- Fixed inner part of a telescopic crane jib; the outer tube slides over it by 1,850. 12 a year.
- Datum: the front face of the mast, x outward.
- Root: welded to the mast face at x 0, and between two horizontal plates as far as x 285.
- The outer tube is 160 square inside. Bronze plates, shims and play take 5 a side.
- Four bronze plates, 150 × 110, sit on this part round x 3,025. Each is held by two M22 × 1.5 screws, 90 apart along x.
- A ram lies inside: barrel 73, base eye 119 long, on a horizontal 25 pin at x 160, mid-height. It pulls with up to 46 kN and pushes with up to 78.
- Closed, the eye of the ram's rod reaches back to x 3,110.
- Two hoses of 16 and a lead of 6 run through the tube, 3.5 from one side wall. They slide past its open tip as the jib telescopes.
- Bending: up to 124 kNm between root and outer tube.

The sliding gap sets a 150 square outside, so strength must come from wall and steel. With a 12.5 wall the modulus is 273 cm³, and 124 kNm gives 454 MPa. S355 would yield. I choose quenched 450 HB steel, and count on 690 MPa because the root is welded.

That wall leaves 125 inside: 3 on each side of the ram's eye. The M22 screws are tapped straight into it. They sit near the tip, where the bending has nearly run out.

The pin hole goes through the side walls at mid-height, where vertical bending is least; 78 kN on two walls is 125 MPa of bearing. The tube is sawn to 3,105, which stops 5 short of the rod's eye. Everything else is drilling and tapping, but for one edge: the inner one at the tip, where the hoses slide past and would chafe if it stayed as sawn. It is ground to a 0.5 chamfer before the jib is put together.

CAD program (FreeCAD, mm):

```python
"""Inner jib. x runs outward from the crane's slew axis, so the front face of the mast lies at x -1060; y 0 and z 0 are the middle of the tube."""

import FreeCAD as App
import Part
from FreeCAD import Vector

PIN_D = 25
STRIP_PEG_X = 45
PEG_THREAD = 22
EDGE_BREAK = 0.5  # cut edges that a hose meets are ground to this chamfer
MAST_X = (-1260, -1060)
JIB_INNER = 150
JIB_INNER_WALL = 12.5
JIB_INNER_END_X = 2045
STRIP_X = 1965  # greased bronze plates on the tip of the inner jib
JIB_RAM_X = (-900, 2075)  # base pin and rod pin
BOTH = (-1, 1)


def boss(d, start, end):
    """A cylinder from one point to another."""
    return Part.makeCylinder(d / 2, (end - start).Length, start, end - start)


def rounded_bar(size, radius):
    """A square bar as long as the jib, with rounded corners."""
    bar = Part.makeBox(JIB_INNER_END_X - MAST_X[1], size, size, Vector(MAST_X[1], -size / 2, -size / 2))
    return bar.makeFillet(radius, [e for e in bar.Edges if e.BoundBox.XLength > size])


TIP_PEGS = [STRIP_X + side * STRIP_PEG_X for side in BOTH]

bore_size = JIB_INNER - 2 * JIB_INNER_WALL
jib = rounded_bar(JIB_INNER, 1.5 * JIB_INNER_WALL).cut(rounded_bar(bore_size, 0.5 * JIB_INNER_WALL))

# the hoses slide past the tip's inner edge
tip_edges = [
    e for e in jib.Edges
    if e.BoundBox.XMin > JIB_INNER_END_X - 1
    and max(abs(e.CenterOfMass.y), abs(e.CenterOfMass.z)) < bore_size / 2 + 1
]
jib = jib.makeChamfer(EDGE_BREAK, tip_edges)

for x in TIP_PEGS:
    for way in (Vector(0, JIB_INNER, 0), Vector(0, 0, JIB_INNER)):
        jib = jib.cut(boss(PEG_THREAD, Vector(x, 0, 0) - way, Vector(x, 0, 0) + way))
jib = jib.cut(boss(PIN_D, Vector(JIB_RAM_X[0], -JIB_INNER, 0), Vector(JIB_RAM_X[0], JIB_INNER, 0)))

result = jib
Part.show(result)
```
